A wrap spring keeps a desk's lead screw from turning back under load. Your part is the drum it grips. The drum turns with the screw, and the spring's tail is held still.

Heights are from the top of the gear wheel that the drum stands on.
- Screw: 6 mm square, its corners turned to 7.9 across, ending at 9.
- Spring: two turns of 1.8 wire at 2.6 pitch, 23.96 inside as fitted, its first turn centred at 1.15.
- Gearbox cover: underside at 7.5, 2.5 thick, with a 13.24 hole on the axis. The screw's upper end has no other guide, so use this hole.

When the desk sinks, the spring slips with up to 1 N m at 150 rpm, for 19 s a stroke. The wheel below is plastic, and there is grease about. 6,000 a year.

Heat comes first: 1 N m × 15.7 rad/s = 16 W, or about 300 J a stroke. A plastic drum would keep that at its surface, so this one is sintered bronze, oiled, which also runs well against the steel wire and in the cover. At 21 g it stores 8 J/K and warms by about 38 K a stroke if nothing flows away. Repeated strokes next to the plastic wheel need a test.

The drum is 24 across. The spring is wound smaller and sprung open onto it, so the coils always touch and can wind themselves tight. Its 7 mm height carries both turns and stays 0.5 under the cover. A 13 mm spigot goes on up to 10 and runs in the cover's hole with 0.12 a side, which steadies the screw.

Steps and socket all lie along the axis, so it is pressed without undercuts. The 6.2 square socket has 0.6 corner radii, which spare the core rod.

CAD program (CadQuery, mm):

```python
"""Brake drum. Sits on the screw's square above the wheel and takes the brake's heat; its spigot runs in the gear cover.
z = 0 lies 26 below the wheel's top, on which the drum stands."""

import cadquery as cq

SQUARE = 6
WHEEL_W = 12
WORM_Z = 20
HUB_D = 13
WHEEL_TOP = WORM_Z + WHEEL_W / 2
DRUM_D, DRUM_H, DRUM_SOCKET, DRUM_SOCKET_R = 24, 7, SQUARE + 0.2, 0.6
CASE_TOP = 36

socket = (
    cq.Workplane("XY")
    .rect(DRUM_SOCKET, DRUM_SOCKET)
    .extrude(CASE_TOP)
    .edges("|Z")
    .fillet(DRUM_SOCKET_R)
)

result = (
    cq.Workplane("XY", origin=(0, 0, WHEEL_TOP))
    .circle(DRUM_D / 2)
    .extrude(DRUM_H)
    .faces(">Z")
    .workplane()
    .circle(HUB_D / 2)
    .extrude(CASE_TOP - WHEEL_TOP - DRUM_H)
    .cut(socket)
)
```
